One sliding piece turns the head and wags the tail of a toy dog, 100 times a minute. Heights are from the crank axis, and sideways sizes from the dog's mid-plane to its right: an 11 mm disc, at 11.8 to 15.4 mm, circles the axis with a throw of 2.5 mm and must move the piece fore and aft; guides 17 and 94 mm behind the axis leave 6.4 mm of width centred at 8 mm, below a ceiling at 13 mm and, at the rear guide, above a sill at 10.2 mm, while the gearbox's top, ahead of it, lies at 9.5 mm; a neck lever with a 3.2 mm slot (at 15 mm, 6 mm ahead) and a tail fork with a 3.3 mm gap (at 8 mm, 102 mm behind) both lie 13.1 to 15.9 mm up. If head or tail is held, the disc pushes with 30 N at mid-travel before a clutch slips; we build 100,000 a year.

Head and tail share one stroke, so one long bar can serve both. It rubs on disc, guides and levers, hence moulded acetal.

The bar is 6 mm wide and 2.5 mm thick, with 0.2 mm of play at each side. At the front it widens over the disc, and two prongs reach down on either side of it. They are 15 mm long and end 4.7 mm below the crank axis, past the lowest contact at 2.5 mm. The gap is 11.1 mm just below the radii at the root, and opens with the draft.

Each prong is 4.4 mm deep and 3.6 mm wide. At the lowest contact, 30 N × 12.8 mm gives 33 MPa at its root. A sharp corner there would about double the stress, to 66 MPa, and acetal yields at about 65 MPa. So each prong has a radius of 1 mm at its root on the disc's side: that brings the peak down to about 50 MPa, and stays clear of the disc, whose top reaches 8 mm. Nearer the end of the stroke the force rises, but little movement is left and the play takes up much of it; that needs a test.

Two 3 mm pins, 2.8 mm high, enter the slot and the fork. Their ends have lead-ins, as both levers are dropped on from above.

CAD program (build123d, mm):

```python
"""Drive slide. Its prongs straddle the eccentric; one pin shakes the head, the other wags the tail.

x points to the dog's left from its mid-plane, y backward from the crank axis; z = 0 is the bar's underside, 10.3 above that axis."""

import math
from build123d import *

NECK_Y, TAIL_Y = -6, 102  # both axes stand upright
NECK_ARM = 15
TAIL_ARM = 8
DRAFT = 0.6
PLAY = 0.2
LEAD_IN = 0.3
CASE_FLOOR_X = -11.4
ECCENTRIC_D = 11
ECCENTRIC_T = 3.6
ECCENTRIC_X = CASE_FLOOR_X - 2 * PLAY
SLIDE_T = 2.5
SLIDE_W = 6
SLIDE_PIN_D = 3
PRONG_T = 4.4
PRONG_L = 15
PRONG_R = 1  # at a prong's root, on the disc's side, where the push puts it in tension
ARM_T = 2.8


def plan(*corners):
    """A flat outline through corners (x, y) or (x, y, radius)."""
    with BuildSketch() as sketch:
        Polygon(*[corner[:2] for corner in corners], align=None)
        for x, y, *radius in corners:
            if radius and radius[0] > 0:
                fillet(sketch.vertices().sort_by_distance((x, y, 0))[0], radius[0])
    return sketch.face()


def oblong(x0, x1, y0, y1, radius=0):
    return plan((x0, y0, radius), (x1, y0, radius), (x1, y1, radius), (x0, y1, radius))


def drafted(face, z0, z1, draft=DRAFT, edge=0):
    """The outline drawn from z0 to z1. It narrows toward z1, where its edge may be rounded."""
    face = face if face.normal_at().Z > 0 else -face
    solid = Solid.extrude_taper(face, (0, 0, abs(z1 - z0)), draft) if draft else Solid.extrude(face, (0, 0, abs(z1 - z0)))
    if edge:
        solid = solid.fillet(edge, solid.faces().sort_by(Axis.Z)[-1].edges())
    return Pos(0, 0, z0) * (solid if z1 > z0 else solid.mirror(Plane.XY))


def peg(at, d, z0, z1, draft=DRAFT):
    """A round boss or core pin, d across at z0, which narrows toward z1."""
    plane, high = Plane((*at, z0), z_dir=(0, 0, z1 - z0), x_dir=(0.6, 0.8, 0)), abs(z1 - z0)
    return Solid.make_cone(d / 2, d / 2 - high * math.tan(math.radians(draft)), high, plane) if draft else Solid.make_cylinder(d / 2, high, plane)


def pivot(at, d, z0, z1, draft=DRAFT):
    """A peg that something is slipped on, with a lead-in at its end."""
    solid = peg(at, d, z0, z1, draft)
    return solid.chamfer(LEAD_IN, None, solid.faces().sort_by(Axis.Z)[-1 if z1 > z0 else 0].edges())


inner, outer, gap = SLIDE_W / 2 - TAIL_ARM, -SLIDE_W / 2 - TAIL_ARM, ECCENTRIC_D / 2 + 0.05
head, wide = gap + PRONG_T + 0.6, -NECK_ARM - 2.6
with BuildPart() as slide:
    add(drafted(plan((inner, -head, 1), (inner, TAIL_Y + 3, 1), (outer, TAIL_Y + 3, 1), (outer, head, 1), (wide, head, 1), (wide, -head, 1)), 0, SLIDE_T, 0))
    for y in (gap, -gap - PRONG_T):
        add(drafted(oblong(ECCENTRIC_X - ECCENTRIC_T, ECCENTRIC_X, y, y + PRONG_T), 0, -PRONG_L))
    for at in ((-NECK_ARM, NECK_Y), (-TAIL_ARM, TAIL_Y)):
        add(pivot(at, SLIDE_PIN_D, SLIDE_T, SLIDE_T + ARM_T, 0))
    fillet([slide.edges().sort_by_distance((ECCENTRIC_X - ECCENTRIC_T / 2, y, 0))[0] for y in (gap, -gap)], PRONG_R)

result = slide.part
```
